A toothed belt keeps the hand of a wafer robot pointing straight while its forearm swings. The pulley on the wrist shaft is wanted. Heights count downward from the lower face of the wrist bearings' inner rings.

1. It turns at half the rate of a 19-tooth pulley. The belt is 5GT, 9 mm wide, with its middle at 6 mm. The 19-tooth pulley has a rim above the belt only.
2. Shaft: 25 mm, ending at 2 mm, with a 10 mm bore. It has four M3 threads on an 18.5 mm circle at 45°, and a 3 mm dowel on that circle at 0°.
3. The pulley also clamps the inner rings, and may touch them only within 28.8 mm diameter.
4. A standing ring round the bearings, 44 mm across, reaches down to 1.5 mm.
5. A rotary vacuum union screws into the centre: M5 stem 5 mm long, head 6.2 mm high. The forearm's lid is at 16.5 mm, its ceiling at 0.5 mm, and its walls are 33 mm from the axis.
6. Torque is 3 N m. Clean room. 400 a year.

Half the rate of 19 teeth means 38. The pulley is turned from 6061 at both ends, then its grooves, holes and dish are milled.

The space is shallow, so the faces are shaped round the neighbours. On top, a 28.5 mm collar presses on the inner rings. The socket is 2.3 mm deep for 2 mm of shaft, so the screws load the rings and not the shaft's end. Round the collar, a dish 45 mm across, with its floor 2 mm below the collar's face, clears the standing ring by 0.5 mm.

Below, the union sits in a recess 2.3 mm deep. Its head then ends 0.6 mm above the lid; without the recess it would strike it.

The teeth are 10 mm wide for the 9 mm belt. A single 63 mm rim underneath keeps the belt from dropping, and stays 1.5 mm inside the walls. A rim on top has no room, as the teeth end 0.5 mm under the ceiling; the 19-tooth pulley's rim keeps the belt from climbing. The dowel can carry the torque alone: 3 / 0.00925 = 324 N.

CAD program (CadQuery, mm):

```python
"""Wrist pulley. Dished round its collar, to clear the standing ring round the bearings.

z = 0 on the lower face of the inner rings, and z points up, so the brief's heights are negative here.
FORE_BELT_Z and the wrist's seat count up from the forearm's underside.
"""

import math
import cadquery as cq


def polar(r, angle, centre=(0, 0)):
    return (centre[0] + r * math.cos(math.radians(angle)), centre[1] + r * math.sin(math.radians(angle)))


def ring_of(count, d, first=0):
    return [polar(d / 2, first + 360 * k / count) for k in range(count)]


M3_CLEAR, M3_COUNTERBORE = 3.4, 6
SLIP = 0.02
LEAD_IN = 0.5
NIP = 0.3  # left under each bearing clamp, so that its screws bear on the rings
BEARING_BORE = 25  # 71805
BELT_PITCH = 5
CORD_OFFSET = 0.57
TOOTH_H, TOOTH_TIP_R, TOOTH_FLANK_R, TOOTH_ROOT_R = 1.93, 1.44, 2.54, 0.5
TEETH_W, RIM_T, RIM_H = 10, 1, 1.8
WRIST_TEETH = 38
SPIGOT = 2
WRIST_COLLAR, WRIST_SEAT, WRIST_RING = 28.5, 18.5, 44
SCREW_COUNT, SCREW_CIRCLE = 4, 18.5
UNION_STEM = 5
UNION_RECESS = (46, 2.3)
CUP_LIP = 1.5
DISH_Z = -CUP_LIP - 0.5
FORE_BELT_Z = 12.5
PULLEY_GRIP = 6  # how much of each screw stands out of the shaft

tip_r = WRIST_TEETH * BELT_PITCH / math.tau - CORD_OFFSET
rim_r = round(2 * (tip_r + RIM_H)) / 2
low = FORE_BELT_Z - WRIST_SEAT - TEETH_W / 2
high = low + TEETH_W
foot, floor = low - RIM_T, -SPIGOT - NIP


def tooth():
    """The 5GT tooth, which is also its groove; it points along -x from the belt's land."""
    centre = TOOTH_H - TOOTH_TIP_R
    offset = math.sqrt((TOOTH_FLANK_R - TOOTH_TIP_R) ** 2 - centre**2)
    half = TOOTH_FLANK_R - offset
    angle = math.degrees(math.atan2(offset, -centre))
    x, y = polar(TOOTH_FLANK_R, angle, (0, -offset))
    mid_x, mid_y = polar(TOOTH_FLANK_R, (90 + angle) / 2, (0, -offset))
    return (
        cq.Workplane("XY")
        .moveTo(0, -half)
        .lineTo(1, -half)
        .lineTo(1, half)
        .lineTo(0, half)
        .threePointArc((mid_x, mid_y), (x, y))
        .threePointArc((-TOOTH_H, 0), (x, -y))
        .threePointArc((mid_x, -mid_y), (0, -half))
        .close()
        .extrude(TEETH_W)
    )


def toothed():
    """The toothed part of the pulley, with a groove on +x and rounded tips."""
    form = tooth().val()
    forms = (
        cq.Workplane("XY")
        .polarArray(tip_r, 0, 360, WRIST_TEETH)
        .eachpoint(lambda loc: form.moved(loc))
    )
    return (
        cq.Workplane("XY")
        .circle(tip_r)
        .extrude(TEETH_W)
        .cut(forms)
        .edges("|Z")
        .filter(lambda e: math.hypot(e.Center().x, e.Center().y) > tip_r - 0.01)
        .fillet(TOOTH_ROOT_R)
    )


# The rim carries the belt, and the teeth have a lead-in.
# The middle is tapped for the rotary union, which lies in a recess.
collar_r = WRIST_COLLAR / 2
socket_r = (BEARING_BORE + SLIP) / 2
recess_r, recess_top = UNION_RECESS[0] / 2, foot + UNION_RECESS[1]
pulley = (
    cq.Workplane("XZ")
    .polyline([
        (rim_r, foot),
        (rim_r, low),
        (tip_r, low),
        (tip_r, high - LEAD_IN),
        (tip_r - LEAD_IN, high),
        (collar_r, high),
        (collar_r, 0),
        (socket_r + LEAD_IN, 0),
        (socket_r, -LEAD_IN),
        (socket_r, floor),
        (UNION_STEM / 2, floor),
        (UNION_STEM / 2, recess_top),
        (recess_r, recess_top),
        (recess_r, foot + LEAD_IN),
        (recess_r + LEAD_IN, foot),
    ])
    .close()
    .revolve(360, (0, 0, 0), (0, 1, 0))
)

gaps = cq.Workplane("XY").circle(tip_r + 1).extrude(TEETH_W).cut(toothed())
pulley = pulley.cut(gaps.translate((0, 0, low)))

# Screws into the shaft, and a pin
foot_holes = ring_of(SCREW_COUNT, SCREW_CIRCLE, 180 / SCREW_COUNT)
sink = -SPIGOT - PULLEY_GRIP - foot
foot_plane = cq.Workplane("XY", origin=(0, 0, foot))
screws = foot_plane.pushPoints(foot_holes).circle(M3_CLEAR / 2).extrude(-foot)
heads = foot_plane.pushPoints(foot_holes).circle(M3_COUNTERBORE / 2).extrude(sink)
pin = foot_plane.center(SCREW_CIRCLE / 2, 0).circle((3 + SLIP) / 2).extrude(-foot)
pulley = pulley.cut(screws).cut(heads).cut(pin)

# Dish
dish = (
    cq.Workplane("XY", origin=(0, 0, DISH_Z))
    .circle((WRIST_RING + 1) / 2)
    .circle(collar_r)
    .extrude(-DISH_Z)
)

result = pulley.cut(dish)
```
